In a small camera head that rolls about a servo's axis, this part supports the side away from the servo's output. From the roll axis: a 684 ball bearing (4 × 9 × 4 mm) sits on the servo's idler pin, and the head's bracket ends in a flat face 5 mm thick and 24 wide, from 44 to 49 mm out, with M2.5 threads at 46.5 and ±7. The bracket's face is level with the bearing's inner side. A rear-view camera, 22 mm across, with a recess 7.5 mm across and 1 mm deep in the middle of its mounting face to clear the pin and the bearing's inner ring, mounts centrally on the outer side by M2 threads at ±8 on the line from the roll axis to the bracket. The bearing carries about 10 N, outdoors, and the servo must be in place before this part goes on. Ten a year are wanted.

Since the servo goes in first, the support has to be a separate plate that closes the bracket afterwards. Ten newtons ask for little strength; what matters is a true bearing seat. I mill it from 6061-T6, 4 mm thick, the same as the bearing's width, so that the bearing fills its bore and both faces stay flat.

The plate is 24 mm wide, like the bracket's end, and rounded about the roll axis so that no corner sweeps out as the head turns. The bore is 0.01 mm under 9 mm for a light press fit, with a small lead-in on the inner side.

Two 2.9 mm holes take the bracket's screws; only about 1 mm of metal is left between them and the end, because the bracket's face is just 5 mm thick. Two 2.4 mm holes hold the camera, with 2.3 mm of wall to the bore. It is anodised.

CAD program (build123d, mm):

```python
"""Head cheek. The roll axis is z and x points to the bracket; the inner face lies at z = -27, the outer at z = -31."""

from build123d import *

CLEAR = {2: 2.4, 2.5: 2.9, 3: 3.4, 4: 4.5, 5: 5.5, 6: 6.6}
LEAD_IN = 0.4
SEAT_PRESS = 0.02
B684 = (4, 9, 4)
HEAD_W = 24
WEB_X = (44, 49)
CHEEK_Z = (-31, -27)
CHEEK_SCREWS = [(sum(WEB_X) / 2, y) for y in (-7, 7)]
REAR_CAMERA_SCREWS = [(-8, 0), (8, 0)]
DOWN = (Align.CENTER, Align.CENTER, Align.MAX)
Z = Vector(0, 0, 1)
CUT = Mode.SUBTRACT


def at(points, way=Z):
    """A place on a face for each point, with its z pointing out of the face."""
    return [Plane(origin=p, z_dir=way).location for p in points]


def level(points, z, way=Z):
    return at([(x, y, z) for x, y in points], way)


def block(x0, x1, y0, y1, z0, z1, mode=Mode.ADD):
    with Locations(((x0 + x1) / 2, (y0 + y1) / 2, (z0 + z1) / 2)):
        Box(abs(x1 - x0), abs(y1 - y0), abs(z1 - z0), mode=mode)


def rod(d, z0, z1, mode=Mode.ADD):
    with Locations((0, 0, (z0 + z1) / 2)):
        Cylinder(d / 2, abs(z1 - z0), mode=mode)


def holes(places, d, depth):
    with Locations(*places):
        Cylinder(d / 2, depth, align=DOWN, mode=CUT)


def sunk(places, d, mouth):
    """A 90 degree countersink from mouth down to d."""
    with Locations(*places):
        Cone(d / 2, mouth / 2, (mouth - d) / 2, align=DOWN, mode=CUT)


def seat(places, d, depth):
    """A fitted bore with its lead-in."""
    holes(places, d, depth)
    sunk(places, d, d + 2 * LEAD_IN)


def head_leg(z0, z1):
    block(0, WEB_X[1], -HEAD_W / 2, HEAD_W / 2, z0, z1)
    rod(HEAD_W, z0, z1)


thick = CHEEK_Z[1] - CHEEK_Z[0]
with BuildPart() as cheek:
    head_leg(*CHEEK_Z)
    seat(level([(0, 0)], CHEEK_Z[1]), B684[1] - SEAT_PRESS / 2, thick)
    holes(level(CHEEK_SCREWS, CHEEK_Z[1]), CLEAR[2.5], thick)
    holes(level(REAR_CAMERA_SCREWS, CHEEK_Z[1]), CLEAR[2], thick)

result = cheek.part
```
